- Holds four robot cables inside an elbow housing. Beyond it they twist by 180° either way as the forearm rolls, and none of that twist may reach their plugs.
- The cables, two of 6 mm and two of 5 mm, run side by side along the inner face of a flat aluminium wall.
- The wall is 6 mm thick, can be drilled, and is reached with tools from outside only.
- Datum: the wall's inner face. Plug tails hang 41 mm from it, and the part must stay clear of them.
- The jackets must not be cut or worn.
- Dry inside, some grease; the outside is exposed to IP54 conditions.
- 300 a year.

The wall itself can be one jaw, so a single block is enough. It presses the cables against the wall over a length of 30 mm.

Each cable has its own groove, as wide as the cable and 0.5 mm shallower. Every jacket is thus squeezed by 0.5 mm when the block meets the wall, and no cable depends on its neighbour for grip. The grooves lie 8 and 16 mm either side of the middle, which leaves at least 2 mm between them.

Acetal is smooth against the jackets and takes a thread. The block is sawn from bar and milled, 32 mm long, 45 wide and 15 thick, well short of the plugs.

Sharp edges at the ends of the grooves would wear the jackets where the cables leave the block and twist. The floor and sides of each groove are therefore rounded by 0.8 mm at both ends. That is more than the 0.5 mm of squeeze, so the floor lets go of the jacket before the end face. A radius of 1 mm would use up the 2 mm between the two thick cables.

Two M4 threads, 20 mm apart along the middle, go right through it. The screws enter from outside the wall, where a driver reaches them. A copper sealing ring under each head, 4 x 8 x 1 mm, keeps water out of the holes.

The part in FreeCAD (millimetres):

```python
"""Lead clamp."""

import FreeCAD as App
import Part
from FreeCAD import Vector

LEAD_CLAMP_SPAN = 20
CLAMP_SQUEEZE = 0.5
WRIST_LEADS = {"A5 power": (6, 4, 4, 16), "A5 encoder": (5, 4, -4, -16), "A6 power": (6, -4, 4, 8), "A6 encoder": (5, -4, -4, -8)}
LEAD_CLAMP = (32, 45, 15)
GROOVE_ROUND = 0.8  # at both ends of each groove; the thinnest wall between two grooves is 2

length, width, height = LEAD_CLAMP
clamp = Part.makeBox(length, width, height, Vector(-length / 2, -width / 2, -height))

grooves = [Part.makeBox(length + 2 * d, d, d - CLAMP_SQUEEZE, Vector(-length / 2 - d, at - d / 2, CLAMP_SQUEEZE - d))
           for d, _, _, at in WRIST_LEADS.values()]
# M4, through
taps = [Part.makeCylinder(4 / 2, height, Vector(x, 0, -height)) for x in (LEAD_CLAMP_SPAN / 2, -LEAD_CLAMP_SPAN / 2)]
clamp = clamp.cut(grooves + taps)

ends = [e for e in clamp.Edges if abs(e.CenterOfMass.x) > length / 2 - 0.1 and -6 < e.CenterOfMass.z < -1]
clamp = clamp.makeFillet(GROOVE_ROUND, ends)  # where the floors and sides of the grooves meet the end faces

result = clamp
Part.show(result)
```
